- Drives the rod of a double-acting air cylinder, 32 mm bore. Datum: the underside, away from the rod.
- Bought wear ring 32 × 29 × 2.5 mm and two-way seal 32 × 24 × 2.6 mm run in the bore. The rod's guide bush lies above the piston.
- Rod: an 11.95 mm pilot enters the top face by 2 mm, with an M6 thread in its end.
- A magnet holder, 31 mm across, stands on the top face with a flat hub of 24.8 mm and is trapped there by the rod's shoulder. Round the hub, over the same face, lies a ring magnet 31 × 25 × 3 mm.
- Below, the underside lands on a rubber ring, 21.6 to 30 mm in diameter and 2 mm thick. Inside it stands a 21 mm neck, 1.8 mm high. The rubber may give 1.2 mm.
- Loads: 804 N up, 603 N down, 230 N sideways at the wear ring.
- No air may leak through the middle. 1,500 a year.

Side load belongs on the wear ring, so the metal is kept off the bore: 31.5 mm leaves 0.25 mm all round. The ring's groove sits at the lower end, furthest from the rod's bush, because a longer base lowers both reactions. The seal groove, 3 mm wide, lies above it.

I turn the piston from 6061-T6 to keep the moving mass low. Rim, grooves and the 12 mm pilot bore come from one chucking, so the piston runs true to the rod.

A countersunk M6 bolt from below holds it. The head lies flush in a well of 21.6 mm, 1 mm deep, which also clears the neck: 2 + 1 − 1.8 gives the 1.2 mm of rubber travel. An 8.8 mm seat under the countersink takes a 7 × 1 O-ring, which closes the leak path along the bolt.

The pilot bore is 2.3 mm deep, 0.3 mm more than the rod enters. Overall height is 8.5 mm.

The part in CadQuery (millimetres):

```python
"""Piston."""

import cadquery as cq

BORE = 32
LEAD_IN = 0.3  # chamfer at the mouths of holes and the ends of spigots
NECK_D = 21
END_NECK_H = 1.8
CUSHION_H = 2
CUSHION_TRAVEL = 1.2  # that a cushion may give before metal meets metal
PISTON_D, PISTON_H, PISTON_LAND = BORE - 0.5, 8.5, 1
WEAR_RING_ID = 29
WEAR_GROOVE_W = 2.6
PISTON_SEAL_ID = 24
PISTON_GROOVE_W = 3
WELL_D = NECK_D + 0.6
PILOT_D, PILOT_DEPTH = 12, 2.3
BOLT_HEAD_D = 13.44
BOLT_HOLE = 6.6
BOLT_SEAL_SEAT_D, BOLT_SEAL_SEAT_DEPTH = 8.8, 3.7  # a corner at the root of the countersink: 19% squeeze
PISTON_WELL = END_NECK_H - CUSHION_H + CUSHION_TRAVEL
PISTON_GROOVE_Z = PISTON_H - PISTON_LAND - PISTON_GROOVE_W
INNER_EDGE = cq.selectors.RadiusNthSelector(0)

piston = cq.Workplane("XY").circle(PISTON_D / 2).extrude(PISTON_H).edges("%CIRCLE").chamfer(LEAD_IN)

# Grooves of the wear ring and the seal
for root, low, width in ((WEAR_RING_ID, PISTON_LAND, WEAR_GROOVE_W), (PISTON_SEAL_ID, PISTON_GROOVE_Z, PISTON_GROOVE_W)):
    piston = piston.cut(cq.Workplane("XY", origin=(0, 0, low)).circle(BORE / 2).circle(root / 2).extrude(width))

piston = piston.faces(">Z").workplane().cboreHole(BOLT_HOLE, PILOT_D, PILOT_DEPTH)
piston = piston.faces(">Z").edges(INNER_EDGE).chamfer(LEAD_IN)
piston = piston.faces("<Z").workplane().hole(WELL_D, PISTON_WELL)
piston = piston.faces("<Z").edges(INNER_EDGE).chamfer(LEAD_IN)

# Countersink for the bolt, with the O-ring's corner in it
piston = (
    piston.faces("<Z")
    .workplane(offset=-PISTON_WELL)
    .cskHole(BOLT_SEAL_SEAT_D, BOLT_HEAD_D, 90, depth=BOLT_SEAL_SEAT_DEPTH)
)

result = piston
```
